Splashes must not get in between a motor's iron pedestal and the plastic terminal box on top of it, where four bosses under the box set a gap of 1.6 mm. Measured from the middle of the pedestal's front edge, the pedestal is 80 mm long and 74 mm wide, and hollow inside a rim 6 mm wide, but for lands of 17 x 14 mm under the bosses; the bosses, 9.5 mm across, stand at 10 and 70 mm, 27 mm either side; leads come up through a window 14 x 34 mm centred at 13.5 mm, two round 7.5 mm bosses hang down at 29 mm, 20 mm either side, and an earth spacer 10 mm across stands on a fifth such land at 54 mm, 27 mm to one side. All of these must stay free inside the seal, which is fitted by hand on 20,000 motors a year.

A moulded floor is never quite flat, so the seal has to be soft. I take closed-cell sponge rubber, which doesn't soak up water, 2.5 mm thick. In the 1.6 mm gap it is squeezed by 36%, and the box's bosses keep the screws from crushing it further.

The outline follows the pedestal. Inside, two overlapping rectangles are cut away, 69 x 37 mm and 43 x 67 mm. The long one frees the lead window, the wide one the two hanging bosses and the earth spacer. That leaves a strip 5.5 mm wide at the ends and 3.5 mm along the sides, with four solid corners.

Each corner has a 10 mm hole that slips over a boss, so the gasket locates itself while the box is put on. No web is narrower than 3.5 mm, and a steel-rule die cuts it cleanly from sheet.

CAD program (OpenSCAD, mm):

```openscad
// Base gasket. Its underside is at z = 0; the middle of the pedestal's front edge is at x = 33, y = 0.

$fn = 96;

FRAME_X0 = 33;
PAD_X1 = 113;
PAD_Y = 37;
PAD_RIM = 6;
BOX_SCREWS = [for (x = [FRAME_X0 + 10, PAD_X1 - 10], y = [27, -27]) [x, y]];
LEAD_W = 34;
GASKET_T = 2.5;

eps = 0.01;

module rounded_rectangle(size, r) {
    offset(r = r)
        square([size[0] - 2 * r, size[1] - 2 * r], center = true);
}

// A plate symmetric about the x axis; each point is [x, y, corner radius].
module outline(x0_corner, x1_corner) {
    hull()
        for (side = [1, -1]) {
            translate([x0_corner[0] + x0_corner[2], side * (x0_corner[1] - x0_corner[2])])
                circle(r = x0_corner[2]);
            translate([x1_corner[0] - x1_corner[2], side * (x1_corner[1] - x1_corner[2])])
                circle(r = x1_corner[2]);
        }
}

difference() {
    linear_extrude(height = GASKET_T)
        outline([FRAME_X0, PAD_Y, 1], [PAD_X1, PAD_Y, 3]);

    translate([0, 0, -eps])
        linear_extrude(height = GASKET_T + 2 * eps) {
            translate([(FRAME_X0 + PAD_X1) / 2, 0]) {
                rounded_rectangle([PAD_X1 - FRAME_X0 - 2 * PAD_RIM + 1, LEAD_W + 3], 3);
                rounded_rectangle([43, 2 * PAD_Y - 7], 3);
            }
            for (p = BOX_SCREWS)
                translate(p)
                    circle(r = 5);
        }
}
```
